At the end of an actuator's rod, this part carries a ball on the axis and a finger to one side. The rod ends in a collar, 7.95 mm across and 6.5 long, with an M3 × 0.5 thread standing 5.7 mm beyond it; take the collar's outer end as zero. When retracted, the actuator's nose comes up to -6.0 mm and must not be touched. The bought ball is 4 mm across with a 2.5 mm stem that reaches 4.5 mm from its centre. The finger takes two M2.5 screws across its length, 19.2 and 30.2 mm from the axis. It must be aimed at any angle round the rod and then locked. Loads are 30 N along the axis at the outer screw and 133 N on the ball, indoors; 3,000 a year.

The tilt of 30 × 30.2 = 906 N mm is too much to leave to an M3 thread, so an 8 mm bore, 5.5 mm deep, slides over the collar and takes it. The arm's underside stays at least 0.5 mm off the nose.

To aim the finger, the arm is screwed down to the collar and turned back by less than a turn, which opens a gap of 0.5 mm at most. An M3 set screw from the tail then bears on the collar and locks it.

I mill it from 6061-T6. The block is 10 × 22.4 × 10.5 mm. The finger is 7 wide, 6.6 high and reaches 33.3 mm; at its root it sees 30 × 19 / 50.8 mm³ = 11 MPa.

A 6 mm boss lifts the ball clear. One 2.55 mm hole, drilled right through, is both the M3's core and the hole for the bonded stem, and a cone at its top seats the ball.

The model, in CadQuery:

```python
"""Tip arm. Its underside lies on z = 0, which is 5.5 mm below the collar's outer end when the arm is screwed right down."""

import math
import cadquery as cq

LEAD_IN = 0.3
EDGE = 0.2
ROD_THREAD = 3
ARM_W, ARM_L, ARM_H = 10, 22.4, 10.5
FINGER_W, FINGER_H, FINGER_REACH = 7, 6.6, 33.3
ARM_R = 2.1
HEEL_R = 0.8
FINGER_THREAD = 2.5
FINGER_HOLES = (-19.2, -30.2)
BOSS_D, BOSS_H, BOSS_CHAMFER = 6, 6.2, 0.6
ARM_SEAT_D, ARM_SEAT_L = 8, 5.5  # slides on the collar, and carries the finger's moment past the M3
ARM_THREAD_L = 7
SET_SCREW_D = 3
SET_SCREW_Z = 2.7
BALL_D, BALL_RISE = 4, 1  # its centre over the boss
STEM_HOLE_D = 2.55  # the M3's core hole, drilled right through; the stem is bonded in
BOSS_TOP = ARM_H + BOSS_H
BALL_SEAT_D = 2 * (BALL_D / 2 * math.sqrt(2) - BALL_RISE)  # mouth of the 90 degree cone on which the ball rests
ARM_SIDE = [(ARM_L / 2, 0, 0), (ARM_L / 2, ARM_H, ARM_R), (-FINGER_REACH, ARM_H, ARM_R), (-FINGER_REACH, ARM_H - FINGER_H, ARM_R),
            (-ARM_L / 2, ARM_H - FINGER_H, ARM_R), (-ARM_L / 2, 0, HEEL_R)]


def half_section(*points):
    """The section of a turned shape, from (diameter, z) pairs."""
    return cq.Workplane("XZ").polyline([(d / 2, z) for d, z in points]).close()


arm = cq.Workplane("YZ").polyline([(y, z) for y, z, _ in ARM_SIDE]).close().extrude(ARM_W / 2, both=True)
for y, z, radius in ARM_SIDE[1:]:
    arm = arm.edges("|X").edges(cq.selectors.NearestToPointSelector((0, y, z))).fillet(radius)

arm = arm.cut(
    cq.Workplane("XY")
    .box(ARM_W, FINGER_REACH, ARM_H, centered=False)
    .translate((-ARM_W / 2 - FINGER_W, -ARM_L / 2 - FINGER_REACH, 0))
)

boss = cq.Workplane("XY", origin=(0, 0, ARM_H)).circle(BOSS_D / 2).extrude(BOSS_H).faces(">Z").edges().chamfer(BOSS_CHAMFER)
arm = arm.union(boss)

finger_holes = (
    cq.Workplane("YZ")
    .pushPoints([(y, ARM_H - FINGER_H / 2) for y in FINGER_HOLES])
    .circle(FINGER_THREAD / 2)
    .extrude(ARM_W, both=True)
)
arm = (
    arm.cut(finger_holes)
    .edges("%CIRCLE")
    .filter(lambda e: abs(2 * e.radius() - FINGER_THREAD) < 1e-3)
    .chamfer(EDGE)
)

# The collar's seat, the rod's M3, the hole for the ball's stem and the ball's seat
thread_end = ARM_SEAT_L + ARM_THREAD_L
bore = half_section(
    (0, 0), (ARM_SEAT_D + 2 * LEAD_IN, 0), (ARM_SEAT_D, LEAD_IN), (ARM_SEAT_D, ARM_SEAT_L),
    (ROD_THREAD + 2 * EDGE, ARM_SEAT_L), (ROD_THREAD, ARM_SEAT_L + EDGE), (ROD_THREAD, thread_end), (STEM_HOLE_D, thread_end),
    (STEM_HOLE_D, BOSS_TOP - (BALL_SEAT_D - STEM_HOLE_D) / 2), (BALL_SEAT_D, BOSS_TOP), (0, BOSS_TOP),
).revolve(360, (0, 0, 0), (0, 1, 0))
arm = arm.cut(bore)

# The set screw's thread
arm = (
    arm.faces(">Y")
    .workplane(origin=(0, ARM_L / 2, SET_SCREW_Z))
    .cskHole(SET_SCREW_D, SET_SCREW_D + 2 * EDGE, 90, depth=ARM_L / 2)
)

result = arm
```
